Please design the body of a model helicopter's rotor blade. Take the bolt's axis as datum, x toward the tip. The blade runs from −10 to +315 mm, turns at 2,710 rpm with the bolt 35 mm from the mast, and lifts 4 N. The finished blade pulls 330 N.

The root enters a fork 6.1 mm wide. Before that, a 1 mm reinforcing plate is bonded to each face, from −9 to +20 mm. A bush 4.4 mm across goes through at the bolt and a 2 mm pin at +16 mm.

To prevent flutter, the centre of mass must lie close to the bolt's line. A brass rod, 1.9 mm thick and 262 mm long, is available as ballast and must never be thrown out. Film covers the whole blade afterwards. We need 240 a year, in pairs of equal weight.

Spruce is light and strong along the grain, and it routes from a board without moulds. Beside the bush's hole some 50 mm² of wood is left, which would see 330/50 = 7 MPa even without the plates.

The aerofoil is symmetric, 32 mm in chord and 4.8 mm thick, with its nose 10 mm ahead of the bolt. Bare wood would balance some 4 mm behind the bolt's line, so the brass rod goes 6.9 mm ahead of the bolt's line. Its groove is 2 mm wide and open on one face only. At speed the rod alone pulls 0.0063 × 0.198 × 284² = 100 N, so the groove is closed at both ends, from 31 to 295 mm, and is filled with epoxy over the rod.

Both faces of the root are cut flat to 4 mm thick as far as +21 mm. With the two plates that makes 6 mm for the fork. The holes are 4.5 mm for the bush and 2.1 mm for the pin.

The model, in CadQuery:

```python
"""Blade. Shaped in one piece; the film goes over the whole of it once the brass rod and the reinforcing plates are bonded."""

import cadquery as cq

PIN_D = 2
BLADE_L, BLADE_ROOT, CHORD, BLADE_LEAD, BLADE_T, TRAILING_T = 325, 10, 32, 10, 4.8, 0.9
WEIGHT_FROM = 32
WEIGHT_TO = 294
WEIGHT_Y = -6.9
GROOVE_W = 2
ROOT_T = 4
ROOT_LAND = 21
CUFF_PIN = 16
CUFF_PIN_HOLE = PIN_D + 0.1
BLADE_BUSH_HOLE = 4.5
BLADE_PLAN = [(-BLADE_ROOT, -4), (-4, -BLADE_LEAD - 1), (BLADE_L - BLADE_ROOT - 20, -BLADE_LEAD - 1), (BLADE_L - BLADE_ROOT - 3, 4),
              (BLADE_L - BLADE_ROOT, CHORD - BLADE_LEAD + 1), (23, CHORD - BLADE_LEAD + 1), (18, 15), (10, 10.5), (-4, 8), (-BLADE_ROOT, 3)]


def aerofoil(chord, lead, thickness):
    """A symmetric NACA section with a blunt trailing edge; the nose lies at x = -lead."""
    def half(s):
        return 5 * thickness * (0.2969 * s ** 0.5 - 0.126 * s - 0.3516 * s ** 2 + 0.2843 * s ** 3 - 0.1036 * s ** 4) + TRAILING_T / 2 * s ** 3
    upper = [(chord * s - lead, half(s)) for s in (0.01, 0.04, 0.1, 0.2, 0.3, 0.45, 0.6, 0.8, 1)]
    return [*upper[::-1], (-lead, 0), *[(x, -y) for x, y in upper]]


def whole_blade():
    """x from the bolt toward the tip, the trailing edge at +y."""
    plan = cq.Workplane("XY").polyline(BLADE_PLAN).close().extrude(BLADE_T, both=True)
    return (
        cq.Workplane("YZ")
        .workplane(offset=-BLADE_ROOT - 1)
        .spline(aerofoil(CHORD, BLADE_LEAD, BLADE_T))
        .close()
        .extrude(BLADE_L + 2)
        .intersect(plan)
    )


def weight_groove():
    """Closed at both ends, so that the rod can't be thrown."""
    return (
        cq.Workplane("XY")
        .workplane(offset=-GROOVE_W / 2)
        .center((WEIGHT_FROM + WEIGHT_TO) / 2, WEIGHT_Y)
        .slot2D(WEIGHT_TO - WEIGHT_FROM + GROOVE_W, GROOVE_W)
        .extrude(BLADE_T)
    )


blade = whole_blade()
for s in (-1, 1):
    blade = blade.cut(cq.Workplane("XY").box(40, 2 * CHORD, 2).translate((ROOT_LAND - 20, 0, s * (ROOT_T / 2 + 1))))

bush_hole = cq.Workplane("XY").circle(BLADE_BUSH_HOLE / 2).extrude(BLADE_T, both=True)
pin_hole = cq.Workplane("XY").center(CUFF_PIN, 0).circle(CUFF_PIN_HOLE / 2).extrude(BLADE_T, both=True)

result = blade.cut(weight_groove()).cut(bush_hole).cut(pin_hole)
```
